The tail of a survey drone comes off for transport at this joint, 60 a year, between a fixed hollow spindle and the tail boom. With x aft from the nose and all diameters on one axis, the spindle's spigot is 22.96 mm across and ends at x 1405, with M4 threads above and below at x 1377; the boom is a 38.1 mm tube with a 36.3 mm bore that starts at x 1466 and has 3.3 mm rivet holes in its starboard side at x 1480 and 1510, and a 14 mm wiring plug meets its socket at x 1405. A spinner with a 40.1 mm hole turns round the joint at x 1361 to 1365, a nut on the spindle ends at x 1349, and in a hard landing the tail pulls down with 206 N at x 1880.

Everything here is round and on one axis, so it is turned from 6061-T6 bar in one piece, 169 mm long.

The front has a 23 mm bore, 51 mm deep, that slides onto the spigot with 0.04 mm of play and stops at a shoulder. Two M4 screws lock it, their heads sunk almost flush in the wall. Outside it is 38 mm, so the spinner turns with 1 mm of room.

Behind the shoulder a 14.3 mm bore holds the plug, and the rest is opened to 33 mm for the wiring and to save weight.

A 36.1 mm spigot, 57 mm long, is bonded into the boom, with two rivets through the starboard side. The landing load makes 206 × 0.414 = 85 N m at its root, or 61 MPa. The rivet holes lie at the side, where vertical bending stresses the wall least.

The model, in OpenSCAD:

```openscad
// Boom coupling. The field joint of the boom: it slides onto the spindle and is locked by two screws. The boom is bonded and riveted to it.
// Here z is the brief's x, aft from the nose; x points to starboard and y up.

$fn = 96;

BOOM_D = 38.1;
BOOM_WALL = 0.9;
BOOM_X = 1466;
RIVET_HOLE = 3.3;
COUPLING_RIVETS = [1480, 1510];
SPINDLE_END = 1405;
SPINDLE_BORE = 14.287;
SPIGOT_D = 23;
COUPLING_X = 1354;
COUPLING_SCREW_X = 1377;
COUPLING_SCREW_HOLE = 4.2;

HEAD_HOLE = 7.938;
SOCKET_R = BOOM_D / 2 - BOOM_WALL - 0.1;
COUPLING_END = BOOM_X + 57;
COUPLING_SEAT = 15.2;

// Half sections, as [radius, z]
COUPLING_OUTSIDE = [
    [BOOM_D / 2 - 0.55, COUPLING_X],
    [BOOM_D / 2 - 0.05, COUPLING_X + 0.5],
    [BOOM_D / 2 - 0.05, BOOM_X],
    [SOCKET_R, BOOM_X],
    [SOCKET_R, COUPLING_END - 0.5],
    [SOCKET_R - 0.5, COUPLING_END]
];
COUPLING_INSIDE = [
    [16.5, COUPLING_END],
    [16.5, SPINDLE_END + 12],
    [SPINDLE_BORE / 2, SPINDLE_END + 12],
    [SPINDLE_BORE / 2, SPINDLE_END],
    [SPIGOT_D / 2, SPINDLE_END],
    [SPIGOT_D / 2, COUPLING_X + 0.6],
    [SPIGOT_D / 2 + 0.6, COUPLING_X]
];

module blank() {
    rotate_extrude()
        polygon(concat(COUPLING_OUTSIDE, COUPLING_INSIDE));
}

module screw_holes() {
    translate([0, 0, COUPLING_SCREW_X]) {
        rotate([90, 0, 0])
            cylinder(d = COUPLING_SCREW_HOLE, h = 40, center = true);

        // Flat seats for the screw heads
        for (side = [-1, 1])
            rotate([-90 * side, 0, 0])
                translate([0, 0, COUPLING_SEAT])
                    cylinder(d = HEAD_HOLE, h = 20 - COUPLING_SEAT);
    }
}

module rivet_holes() {
    for (x = COUPLING_RIVETS)
        translate([0, 0, x])
            rotate([0, 90, 0])
                cylinder(d = RIVET_HOLE, h = BOOM_D);
}

difference() {
    blank();
    screw_holes();
    rivet_holes();
}
```
